This part closes the underside of a robot gripper and carries the whole gripper on its wrist adapter. We need 600 a year.

Datum: centre of the mounting face, z = 0, z into the gripper.
- Housing: seats at z = 6, outline 112 x 90 with 2.5 mm corner chamfers. Its cavity runs from x = -45 to 52 and y = ±41, corner radii 12 (at -x) and 20. An O-ring lies in the housing, 2 mm outside that edge. M4 threads at (-49.5, ±39.5) and (50.5, ±39.5).
- Adapter: four M5 screws at (±39, ±28), reaching z = 9. Sleeves of 8 mm enter 2.5 mm at (-39, -28) and (39, 28).
- A brake, 39 across, stands at (15, 19.4) and reaches down to z = 4.5.

Load: 800 N pull along z. Spray water, IP46, 5 to 55 °C. No screw hole may lead into the cavity.

The plate must seal, locate the housing and hold 800 N, or 200 N a screw. I mill it from 6061 in two set-ups and nickel plate it; a block gives plate and bosses in one piece.

- The plate is 6 mm thick, pocketed to a 3.5 mm floor, which leaves 1 mm under the brake.
- A rim 2 mm high and 1.5 mm wide enters the cavity with 0.1 mm of play all round and locates the plate.
- Bosses of 10 mm rise to z = 14. The M5 threads are 10.3 mm deep and their drill holes end at 11.5, so 2.5 mm of metal keeps water out. Below the sleeves, the screws still hold in 6.5 mm of thread.
- The boss beside the brake clears it by 1 mm.
- The M4 heads sink 4.1 mm, flush with the mounting face. These holes lie outside the O-ring.

CAD program (build123d, mm):

```python
"""Base plate."""

from build123d import *

LENGTH = 112
WIDTH = 90
CORNER = 2.5  # chamfer of the four edges along Z
BASE_T = 6
LEAD = 0.3  # lead-in of seats and spigots
SEAM = 0.3  # broken edges between base and housing
PITCH = {2.5: 0.45, 3: 0.5, 4: 0.7, 5: 0.8, 6: 1}
CLEAR = {2.5: 2.9, 3: 3.4, 4: 4.5, 5: 5.5, 6: 6.6}
WALL = 4
FRONT_WALL = 11
FRONT_R, BACK_R = 12, 20  # the cavity's corners
BASE_SCREWS = [(x, y) for x in (-49.5, 50.5) for y in (-39.5, 39.5)]  # M4
SLEEVE_D = 8
SLEEVE_SEAT = 2.5
PILOT_H, PILOT_W, PILOT_PLAY, BASE_FLOOR, TRAY_R = 2, 1.5, 0.1, 3.5, 2.6
BOSS_D, BOSS_TOP, MOUNT_THREAD = 10, 14, 10.3
BASE_HEAD_D, BASE_HEAD_DEPTH = 7.6, 4.1
MOUNTS = [(x, y) for x in (-39, 39) for y in (-28, 28)]  # M5 on a circle of 96, where a straight key passes a robot's wrist of 90
SLEEVES = [MOUNTS[0], MOUNTS[3]]
UP = (Align.CENTER, Align.CENTER, Align.MIN)
DOWN = (Align.CENTER, Align.CENTER, Align.MAX)


def from_above(z, points):
    return Locations(*[Location((x, y, z)) for x, y in points])


def from_below(z, points):
    return Locations(*[Location((x, y, z), (180, 0, 0)) for x, y in points])


def hole(d, depth, lead=0.0):
    Cylinder(d / 2, depth, align=DOWN, mode=Mode.SUBTRACT)
    if lead:
        Cone(d / 2, d / 2 + lead, lead, align=DOWN, mode=Mode.SUBTRACT)


def tapped(size, depth):
    hole(size, depth)
    hole(size - PITCH[size], depth + 1.5 * PITCH[size])


def counterbored(size, depth, head_d, head_depth):
    hole(CLEAR[size], depth)
    hole(head_d, head_depth)


def octagon(length, width, along, across):
    x, y = length / 2, width / 2
    with BuildSketch() as outline:
        Polygon((x, across - y), (x, y - across), (x - along, y), (along - x, y), (-x, y - across), (-x, across - y), (along - x, -y), (x - along, -y), align=None)
    return outline.sketch


def body_outline():
    return octagon(LENGTH, WIDTH, CORNER, CORNER)


def cavity_outline(grow=0.0):
    front, back, y = FRONT_WALL - LENGTH / 2 - grow, LENGTH / 2 - WALL + grow, WIDTH / 2 - WALL + grow
    with BuildSketch() as outline:
        Polygon((front, -y), (back, -y), (back, y), (front, y), align=None)
        fillet(outline.vertices().group_by(Axis.X)[0], FRONT_R + grow)
        fillet(outline.vertices().group_by(Axis.X)[-1], BACK_R + grow)
    return outline.sketch


def discs(places, d):
    with BuildSketch() as outline:
        with Locations(*places):
            Circle(d / 2)
    return outline.sketch


def pocket(shape, radius):
    """What a cutter of this radius reaches of an outline."""
    return offset(offset(shape, -radius), radius)


def tray_outline():
    return pocket(cavity_outline(-PILOT_PLAY - PILOT_W) - discs(MOUNTS, BOSS_D), TRAY_R)


tray = tray_outline()
with BuildPart() as base:
    extrude(body_outline(), BASE_T)
    chamfer(base.edges().group_by(Axis.Z)[0] + base.edges().group_by(Axis.Z)[-1], SEAM)
    extrude(Plane.XY.offset(BASE_T) * cavity_outline(-PILOT_PLAY), PILOT_H)
    chamfer(base.edges().group_by(Axis.Z)[-1], LEAD)
    extrude(Plane.XY.offset(BASE_FLOOR) * tray, BOSS_TOP, dir=(0, 0, 1), mode=Mode.SUBTRACT)
    with from_above(BASE_FLOOR, MOUNTS):
        Cylinder(BOSS_D / 2, BOSS_TOP - BASE_FLOOR, align=UP)
    with from_below(0, MOUNTS):
        tapped(5, MOUNT_THREAD)
    with from_below(0, SLEEVES):
        hole(SLEEVE_D, SLEEVE_SEAT, LEAD)
    with from_below(0, BASE_SCREWS):
        counterbored(4, BASE_T, BASE_HEAD_D, BASE_HEAD_DEPTH)

result = base.part
```
